- Front wall and floor of a welded SF6 switchgear tank; 200 a year.
- Datum: tank middle at pad level; x right, y rearward, z up.
- Outer face y -370, underside z 213. It meets end plates at x ±838 (top bends 23 mm outside radius), the back at y 364 and the lid at z 1,050.
- 12 mm ribs stand inside the wall and under the floor at x 0, ±264, ±528. Wall ribs are cut back 12 mm at the corner.
- 62 mm bushings: x -684, -412, -140 at z 927; x 64, 336, 608 at z 565.
- Windows, gaskets bored 82 mm: x 140, 412, 684 at z 680.
- Cranks and their links pass at x 156, 428, 700, filling -8 to +16 mm sideways and z 914 to 969; they enter lifted 12 mm. Hoods, 52 x 157 mm inside, cover them, centred at z 927.
- Gauge port: x -30, z 1,000. Floor relief, 22 mm bore: x -132, y 250.
- Gas: 0.8 bar hot; relief at 1.5 bar.

Wall and floor are one sheet of 6 mm stainless 304, laser-cut and bent once. The bend replaces a gas-tight weld 1,676 mm long. Its 10 mm inside radius clears the cut-back corners of the ribs.

Thickness follows from the widest bay, 304 mm between the last rib and the end plate. At 0.8 bar the bending stress is 0.08 × 304² / (2 × 6²) = 103 MPa away from the ports. At the relief pressure it is 193 MPa, still under the roughly 205 MPa yield of 304.

Bushing holes are 65 mm, which leaves 1.5 mm round each shank. Window holes are 80 mm, just inside the gasket's bore. The three crank openings are 44 x 110 mm: they pass the crank while it is lifted, yet stay inside the hoods. The gauge needs only an 8 mm hole, but the relief hole is 28 mm so that it doesn't throttle the 22 mm bore. The top corners are rounded to follow the end plates' bends.

CAD program (build123d, mm):

```python
"""Tank front. The front face and the floor, in one bend. The origin is under the tank's middle, at the pad."""

from math import radians, tan
from build123d import *

SHEET = 2.5  # and its inside bend radius
TANK_X, TANK_Y, TANK_Z = 838, 370, (213, 1050)  # between the end plates, over the faces, floor to rim
WALL = 6
WALL_BEND = 10
END_T = 8
END_BEND = 15
INNER_Y = TANK_Y - WALL
FLOOR_Z = TANK_Z[0] + WALL
TANK_END = TANK_X + END_T
GAUGE_AT = (-30, 1000)
RELIEF_AT = (-132, 250)
PITCH = 272
LEFT_X = [-412 + k * PITCH for k in (-1, 0, 1)]  # phases A, B, C
RIGHT_X = [428 + k * PITCH for k in (-1, 0, 1)]  # phases C, B, A
HIGH_Z, LOW_Z, WINDOW_Z = 927, 565, 680  # bushings of way 1, of the others, and way 2's windows
BUSHING_DX = -92
WINDOW_DX = -16
BUSHING_HOLE = 65
WINDOW_HOLE = 80
SHAFT_Z = 952
CUT = Mode.SUBTRACT
ACROSS = {"x": (Plane.YZ, 1), "y": (Plane.XZ, -1), "z": (Plane.XY, 1)}


def slab(sketch, axis, span, mode=Mode.ADD):
    """A sketch extruded along an axis over a span. It is drawn in (y, z), (x, z) or (x, y)."""
    plane, sign = ACROSS[axis]
    extrude(plane.offset(sign * min(span)) * sketch, abs(span[1] - span[0]), dir=plane.z_dir * sign, mode=mode)


def boss(d, axis, span, centres=((0, 0),), mode=Mode.ADD):
    with BuildSketch() as circles:
        with Locations(*centres):
            Circle(d / 2)
    slab(circles.sketch, axis, span, mode)


def drill(d, axis, span, centres=((0, 0),)):
    boss(d, axis, span, centres, CUT)


def oblong(w, h, centres=((0, 0),), r=0):
    """Rectangles with corner radius r; at half the width they are slots."""
    with BuildSketch() as shapes:
        with Locations(*centres):
            if 2 * r == min(w, h):
                SlotOverall(max(w, h), min(w, h), rotation=90 * (h > w))
            elif r:
                RectangleRounded(w, h, r)
            else:
                Rectangle(w, h)
    return shapes.sketch


def folded(points, t=SHEET, r=None):
    """Section of a sheet whose middle line runs through the points, with inside radius r (one thickness) at each corner."""
    r = r or t
    spine = [Vector(*p) for p in points]
    ways = [(b - a).normalized() for a, b in zip(spine, spine[1:])]
    with BuildSketch() as section:
        with BuildLine():
            ends = []
            for side in (t / 2, -t / 2):
                offsets = [Vector(-w.Y, w.X) * side for w in ways]
                start = here = spine[0] + offsets[0]
                for corner, a, b, before, after in zip(spine[1:], ways, ways[1:], offsets, offsets[1:]):
                    setback = (r + t / 2) * tan(radians(a.get_angle(b) / 2))
                    Line(here, corner - a * setback + before)
                    here = corner + b * setback + after
                    TangentArc(corner - a * setback + before, here, tangent=a)
                Line(here, spine[-1] + offsets[-1])
                ends.append((start, spine[-1] + offsets[-1]))
            for a, b in zip(*ends):
                Line(a, b)
        make_face()
    return section.sketch


def round_rim():
    """The top corners of a face follow the bends of the end plates."""
    slab(oblong(2 * TANK_END, 2 * TANK_Z[1], r=END_BEND + END_T), "y", (-TANK_Y, TANK_Y), Mode.INTERSECT)


face = (-TANK_Y, -INNER_Y)
with BuildPart() as plate:
    slab(folded([(WALL / 2 - TANK_Y, TANK_Z[1]), (WALL / 2 - TANK_Y, FLOOR_Z - WALL / 2), (INNER_Y, FLOOR_Z - WALL / 2)], WALL, WALL_BEND), "x", (-TANK_X, TANK_X))
    round_rim()
    drill(BUSHING_HOLE, "y", face, [(x, HIGH_Z) for x in LEFT_X] + [(x + BUSHING_DX, LOW_Z) for x in RIGHT_X])
    drill(WINDOW_HOLE, "y", face, [(x + WINDOW_DX, WINDOW_Z) for x in RIGHT_X])
    slab(oblong(44, 110, [(x, SHAFT_Z - 10) for x in RIGHT_X], 6), "y", face, CUT)  # the drive links pass into the hoods
    drill(8, "y", face, [GAUGE_AT])
    drill(28, "z", (TANK_Z[0], FLOOR_Z), [RELIEF_AT])

result = plate.part
```
